- Main plate of a sack gripper; it hangs from a robot's tool face. 60 a year.
- Datum: tool axis; x along the sack, y across it.
- Above: six M8 threads evenly on a 100 mm circle, the first 30° from x, an 8 mm dowel at (50, 0) that stands out 6 mm, and a loose centring ring whose lower spigot is 56 mm across and 10 mm long. The gripper must come off by hand once unscrewed.
- Below: two 35 mm square beams along x at y = ±235, with M8 threads at x = −130, 0 and 130. Cheeks screwed to the beams' ends, with their inner faces at x = ±170, rise beside the plate.
- Two upright cylinders, 47 mm square, at x = ±128. They pass through from above with fittings that reach 38 mm from the cylinders' axes toward −y. Their brackets screw on from below at y = ±60.
- A valve block with M5 threads at (±30, −126), and an M18 × 1 sensor at (0, 140).
- Each beam pulls down with about 500 N.
- The robot carries this mass, so keep it light.

Everything meets in one plane, so a flat plate does the job. It is 336 × 505 mm, which ends flush with the beams' outer sides and 2 mm short of each cheek.

Aluminium 12 mm thick keeps it light and takes the 10 mm spigot. Where windows, seat and screw holes leave only 189 mm of its width, each beam's 500 N acts 210 mm away: 105 N·m on 189 × 12²/6 = 4,540 mm³, or 23 MPa. The plate bends by less than 1 mm.

The two windows are 52 × 70 mm and sit 9 mm off the cylinders' axes toward −y, so that the fittings pass as well. The bracket holes are tapped M6, as their screws come from below.

Laser cutting makes the outline and windows. The 56 mm seat is bored and the dowel hole reamed to 8.05 mm, loose enough to part by hand.

CAD program (CadQuery, mm):

```python
"""Gripper plate."""

import cadquery as cq


def grid(xs, ys):
    return [(x, y) for x in xs for y in ys]


def shifted(points, at):
    return [(at[0] + x, at[1] + y) for x, y in points]


CLEAR = {3: 3.4, 4: 4.5, 5: 5.5, 6: 6.6, 8: 9, 10: 11, 12: 13.5, 16: 17.5}  # ISO 273, medium
SMALL_SEAT = 8
DOWEL_EASE = 0.05
LEAD = 0.5  # lead-in on the seat and the dowel hole
TOOL_DOWEL = [(50, 0)]
SPIGOT_SEAT = 56
BEAM_W = 35
BEAM_SCREWS = (-130, 0, 130)
PIVOT_Y = 235
HAND_PLATE = (336, 2 * PIVOT_Y + BEAM_W, 12)
PRESS_X = 128
PRESS_WINDOW = (52, 70, -9)
PRESS_HAT_SCREWS = grid((0,), (-60, 60))
VALVES_AT, VALVE_SCREWS, BAG_SENSOR_AT = (0, -134), grid((-30, 30), (8,)), (0, 140)

PRESS_AT = grid((-PRESS_X, PRESS_X), (0,))
HAT_HOLES = [p for at in PRESS_AT for p in shifted(PRESS_HAT_SCREWS, at)]
BEAM_HOLES = grid(BEAM_SCREWS, (-PIVOT_Y, PIVOT_Y))

t = HAND_PLATE[2]
windows = (
    cq.Workplane("XY")
    .pushPoints(shifted(PRESS_AT, (0, PRESS_WINDOW[2])))
    .rect(*PRESS_WINDOW[:2])
    .extrude(t)
    .edges("|Z")
    .fillet(6)
)

dowel_d = 8 + DOWEL_EASE
plate = (
    cq.Workplane("XY")
    .box(*HAND_PLATE, centered=(True, True, False))
    .edges("|Z")
    .fillet(6)
    .cut(windows)
    .faces(">Z")
    .workplane(origin=(0, 0, t))
    .pushPoints([(0, 0)])
    .cskHole(SPIGOT_SEAT, SPIGOT_SEAT + 2 * LEAD, 90)
    .pushPoints(TOOL_DOWEL)
    .cskHole(dowel_d, dowel_d + 2 * LEAD, 90, depth=SMALL_SEAT)
    .polarArray(50, 30, 360, 6)
    .hole(CLEAR[8])
    .pushPoints(BEAM_HOLES)
    .hole(CLEAR[8])
    .pushPoints(HAT_HOLES)
    .hole(6)
    .pushPoints(shifted(VALVE_SCREWS, VALVES_AT))
    .hole(CLEAR[5])
    .pushPoints([BAG_SENSOR_AT])
    .hole(18)  # M18 x 1
)

result = plate
```
